A servo motor drives a robot's shoulder gear by a toothed belt. This plate holds the motor inside a cast column and lets the fitter tension the belt.

Datum: motor axis, with the gear's axis at X −62; sizes in mm.
- Motor: 60 square, 1.5 kg, pilot 50 × 3, four M5 screws on a 70 circle at 45°, coming from the motor's side.
- Column: M4 threads at (−44, ±38.5) and (38, ±20).
- The plate enters through an opening 92 wide up to X −36, which narrows to 68 at X −24 and ends at X 46.8.
- Belt: 240 N of tension along X; the motor needs 3 of travel in all.
- Leads turn at the gear's axis: keep a radius of 20 free there.
- A post for their clip screws in at (−37, 29), M5.
- 120 a year, indoors.

The plate must carry the motor squarely, slide 3 mm and fit through a stepped opening. I mill it from 8 mm thick 6061-T6. That gives the M5 screws 8 mm of thread, so no nuts are needed behind the plate, where the pulley runs.

The 50 mm bore takes the motor's pilot. Four slots, 4.5 mm wide with 3 mm between their end centres, run along X, so the motor is drawn back against the belt and then locked by the M4 screws.

The outline follows the opening. It is 64 mm wide round the motor, with two ears out to Y ±44 for the wide pair of screws. Between the ears the edge steps back to X −32, which leaves the leads about 24 mm of radius round the gear's axis. The clip post has its M5 thread in one ear's root.

The model, in build123d:

```python
"""J2 motor plate."""

import math
from collections import namedtuple
from functools import cache
from build123d import *

LEAD_IN = 0.5
Thread = namedtuple("Thread", "pitch core clear head sink")
METRIC = {3: Thread(0.5, 2.5, 3.4, 5.5, 6.5), 4: Thread(0.7, 3.3, 4.5, 7, 8), 5: Thread(0.8, 4.2, 5.5, 8.5, 10),
          6: Thread(1, 5, 6.6, 10, 11), 8: Thread(1.25, 6.8, 9, 13, 15),
          10: Thread(0.75, 9.2, 11, 16, 18), 16: Thread(1.5, 14.5, 17.5, 24, 26)}  # the last two are fine threads
Motor = namedtuple("Motor", "frame length pilot pilot_h pcd m shaft shaft_l key flange cap crown")
MOTOR_400 = Motor(60, 98, 50, 3, 70, 5, 14, 30, 5, 7, 22, 4)
MOTOR_400_BRAKE = MOTOR_400._replace(length=114)
SLOT_TRAVEL = 3  # belt tension, half of it to each side
Clip = namedtuple("Clip", "d wide band m hole reach")  # nylon P-clips; reach: from the screw to the middle of the cable
BIG_CLIP = Clip(20, 12, 1.4, 5, 5.3, 18)


def polar(r, angle):
    return r * math.cos(math.radians(angle)), r * math.sin(math.radians(angle))


def ring(pcd, n, start=0):
    return [polar(pcd / 2, start + 360 * k / n) for k in range(n)]


def both_sides(*points):
    return [(x, side * y) for x, y in points for side in (1, -1)]


PLATE_T = 8
J2_PLATE_SLOTS = both_sides((-44, 38.5), (38, 20))
J2_CLIP_POST = (-37, 29)
Z = Vector(0, 0, 1)


def at_z(z, points):
    return [(x, y, z) for x, y in points]


@cache
def round_body(*profile):
    """A solid turned about z from points (radius, z)."""
    with BuildPart() as solid:
        with BuildSketch(Plane.XZ):
            with BuildLine():
                Polyline(*profile, close=True)
            make_face()
        revolve(axis=Axis.Z)
    return solid.part


def stamp(points, way, profile, mode=Mode.SUBTRACT):
    """A round feature at each point; its profile (radius, depth) runs along way."""
    with Locations(*[Location(Plane(point, z_dir=way)) for point in points]):
        add(round_body((0, profile[0][1]), *profile, (0, profile[-1][1])), mode=mode)


def drilled(points, way, d, depth):
    stamp(points, way, ((d / 2, 0), (d / 2, depth)))


def seat(points, way, d, depth):
    """A bore for a pilot or a bearing, with its lead-in."""
    stamp(points, way, ((d / 2 + LEAD_IN, 0), (d / 2, LEAD_IN), (d / 2, depth)))


def prism(sketch, start, end, draft=0, mode=Mode.ADD, plane=Plane.XY):
    """Extrudes a sketch between two heights over a plane; with draft it narrows toward the end."""
    for face in sketch.faces():
        face = face if face.normal_at().Z * (end - start) > 0 else -face
        extrude(plane.offset(start) * face, amount=abs(end - start), taper=draft, mode=mode)


def outline(*points):
    """A face from points (x, y) or (x, y, corner radius)."""
    with BuildSketch() as sketch:
        with BuildLine():
            Polyline(*[p[:2] for p in points], close=True)
        make_face()
        for x, y, r in (p for p in points if len(p) > 2):
            fillet(sketch.vertices().sort_by_distance((x, y, 0))[0], r)
    return sketch.sketch


def mirrored(*points):
    """An outline that is symmetric about x, from the points of its lower half."""
    return outline(*points, *[(x, -y, *r) for x, y, *r in points[::-1]])


def motor_plate(shape, thickness, motor, slots, m):
    """The motor's face lies on z = 0; the slots run along the belt."""
    with BuildPart() as plate:
        prism(shape, 0, thickness)
        seat([(0, 0, 0)], Z, motor.pilot + (2 if motor is MOTOR_400 else 0), thickness)
        drilled(at_z(0, ring(motor.pcd, 4, 45)), Z, motor.m, thickness)
        with BuildSketch():
            with Locations(*slots):
                SlotCenterToCenter(SLOT_TRAVEL, METRIC[m].clear)
        extrude(amount=thickness, mode=Mode.SUBTRACT)
    return plate.part


shape = mirrored((-32, -20, 7), (-51, -20, 3), (-51, -44, 5), (-39, -44, 3), (-27, -32, 7), (45, -32, 8))
with BuildPart() as plate:
    add(motor_plate(shape, PLATE_T, MOTOR_400_BRAKE, J2_PLATE_SLOTS, 4))
    drilled(at_z(0, [J2_CLIP_POST]), Z, BIG_CLIP.m, PLATE_T)

result = plate.part
```
